A small aircraft's motors need a firm seat on a thin top plate, and have to stand 3 mm above it so that the propeller clears the battery. Design the piece in between. The datum is the motor's axis, with x along the arm.
- Motor foot: a cross with arms 5.5 mm wide, reaching 10.75 mm from the axis. Four M3 screws come from below on a 16 mm circle, at 45° to x.
- The shaft ends in a 4 mm screw head, 0.5 mm above the foot's underside, which turns and mustn't rub.
- Two tabs, 4 mm long and 3 mm thick, rise 2.5 mm out of the plate at x = ±8 mm. Use them to place the piece.
- Thrust is 13 N upward; torque peaks at 0.15 N m.
- The plate's rounded end has a radius of 13 mm.
- Dry outdoor use; 1,000 a year.

A disc of the 3 mm sheet gives the height that is asked for with no further work, so it is plywood, laser cut and glued down. At 25 mm across it stays inside the plate's rounded end and supports the whole foot, with 1.7 mm to spare beyond the tips of the cross.

An 8 mm hole in the middle leaves 2 mm round the turning screw head, so it can't rub even if the shaft moves down a little. The screw holes are 3.4 mm, which lets the motor find its own place on the threads. Two slots, 4.15 × 3.3 mm, drop over the tabs, so the disc can't be glued on turned or off centre. The tabs end 0.5 mm below its top.

The thinnest wood is 1.9 mm, between a slot and the middle hole. The clamped screws hold it from both sides, and thrust adds only 13/4 = 3.3 N a screw.

The part in build123d (millimetres):

```python
"""Motor doubler."""

from build123d import *

PLY = 3
SLOT_PLAY = 0.3
TAB_PLAY = 0.15
DOUBLER_D = 25
WEB_TABS = [(-8, 4), (8, 4)]
M3_CLEAR = 3.4
SHAFT_RELIEF_D = 8
MOTOR_PCD = 16

with BuildPart() as doubler:
    with BuildSketch():
        Circle(DOUBLER_D / 2)
        Circle(SHAFT_RELIEF_D / 2, mode=Mode.SUBTRACT)
        with PolarLocations(MOTOR_PCD / 2, 4, 45):
            Circle(M3_CLEAR / 2, mode=Mode.SUBTRACT)
        for middle, length in WEB_TABS:
            with Locations((middle, 0)):
                Rectangle(length + TAB_PLAY, PLY + SLOT_PLAY, mode=Mode.SUBTRACT)
    extrude(amount=PLY)

result = doubler.part
```
